Job: the plain bearing on which one end of a slow field vehicle rocks. Two sit in each pivot tube, one at either end, and a vehicle has two tubes: 100 a year.

The fixed pin is ground to 59.96 mm. The tube is 80 mm outside, and bored to 68.2 mm for 42 mm from each end. It is bored before welding, so the bore may be slightly out of round and out of line. Beyond the tube's end, 5.2 mm away, is a fixed steel face that also takes the thrust. Toward the vehicle's middle it is a ring 80 mm across, and at the tube's other end a plate of 79 x 70 mm.

Movement is ±5°, slow and irregular. The worst radial load is 15.4 kN, and the thrust 4.6 kN. Grease fills the room between the two bearings. Mud is about, and nobody will look at it more than once a season.

Slow rocking under load never builds an oil film, so the material has to live with poor lubrication. Phosphor bronze on a ground steel pin does. The bush is turned from cast tube.

The bore is 60.06 mm, which leaves 0.1 mm for grease. The body is 40 mm long, and its flange adds 5 mm of bore. The worst load then gives 15.4 kN / (60 x 43 mm) = 6 MPa.

A press fit can't be trusted in a bore that welding has moved. The seat is therefore 68.0 mm, 0.2 mm under the bore, and retaining compound fills the gap. With a spare pin through both bushes while it cures, they set in line.

The flange is 80 mm across, like the tube, and 5 mm thick. It takes the thrust at about 2.3 MPa on the ring and 2.6 MPa on the plate, which covers less of it, and leaves 0.2 mm of play at each end of the tube. Chamfers of 0.8 mm lead the pin in.

The part in CadQuery (millimetres):

```python
"""Pivot bush."""

import cadquery as cq

LEAD_IN = 0.8
PIN_D = 60
PIVOT_D = 80
BUSH_D, BUSH_L, BUSH_FLANGE = 68, 40, 5
BUSH_BORE = PIN_D + 0.06


def turned(*points):
    """Round piece from its half section (radius, z), revolved about z."""
    return cq.Workplane("XZ").polyline(points).close().revolve(360, (0, 0), (0, 1))


r, seat, c = BUSH_BORE / 2, BUSH_D / 2, LEAD_IN
bush = turned(
    (r, c - BUSH_L),
    (r + c, -BUSH_L),
    (seat - c, -BUSH_L),
    (seat, c - BUSH_L),
    (seat, 0),
    (PIVOT_D / 2, 0),
    (PIVOT_D / 2, BUSH_FLANGE),
    (r + c, BUSH_FLANGE),
    (r, BUSH_FLANGE - c),
)

result = bush
```
